In a shop counter, this member crosses the base between a raised floor on the left and a sunken display well on the right, and carries an upright divider.

Datum: its underside, and the well's left edge (x = 0, positive to the right).

- Front and rear base members are 432 mm apart up to 8 mm above the datum, and 452 mm apart from there to their top at 20 mm.
- A support rail touches the underside from x = −25 to −3.
- The left floor, 12 mm thick, ends at x = −78.2 with its top at 20 mm.
- A border strip starts at x = 0 with its underside at 8 mm, and needs 10 mm of bearing.
- The divider stands on top from x = −58 to −40 and may bring down 300 N.
- A 44 mm round finger hollow in the border, centred at x = 10 at mid-length, continues into this part down to 16 mm.
- Heated shop, seasonal humidity; 60 a year.

The part has to tie two base members together, bear a floor and a border at the same level, and stay flush on top. I make it from one length of oak, 20 mm thick, with the grain running from front to rear.

Rebating both long edges leaves 10 mm ledges, 8 mm thick, for the floor on one side and the border on the other. The raised middle is 78 mm wide. At the ends I cut away the lower 8 mm over 10 mm, so that a 12 mm thick lap drops onto the base members' ledges and finishes level with them.

Even without the support rail, 300 N spread over the 432 mm span gives 300 × 432 / 8 / 4,400 = 3.7 MPa in the 66 × 20 mm left beside the finger hollow, which is little for oak. The finger hollow bites only 12 mm into the edge and 4 mm deep.

The laps cross the grain of the base members. Their glue lines will feel the seasons: the overlap is only 10 mm, but it is the 78 mm width that moves, by about 78 × 0.25% × 4 = 0.8 mm when the oak's moisture content changes by 4 points. It is a drawback I accept, since frame joints of about this width are commonly glued across the grain.

The model, in CadQuery:

```python
"""Cross frame."""

import cadquery as cq

DEPTH = 580
MID_PLY = 12
FRAME_W, FRAME_T, FRAME_LEDGE, CROSS_W = 74, 20, 10, 78
DECK_Y = DEPTH / 2 - FRAME_W + FRAME_LEDGE
FINGER_D, FINGER_DEEP, FINGER_IN = 44, 4, 10  # finger hollows at the ends of the well

lower = (
    cq.Workplane("XY", origin=(-CROSS_W / 2, 0, 0))
    .rect(CROSS_W + 2 * FRAME_LEDGE, 2 * (DECK_Y - FRAME_LEDGE))
    .extrude(FRAME_T - MID_PLY)
)

upper = (
    cq.Workplane("XY", origin=(-CROSS_W / 2, 0, FRAME_T - MID_PLY))
    .rect(CROSS_W, 2 * DECK_Y)
    .extrude(MID_PLY)
)

finger_hollow = (
    cq.Workplane("XY", origin=(FINGER_IN, 0, FRAME_T - FINGER_DEEP))
    .circle(FINGER_D / 2)
    .extrude(FINGER_DEEP)
)

result = lower.union(upper).cut(finger_hollow)
```
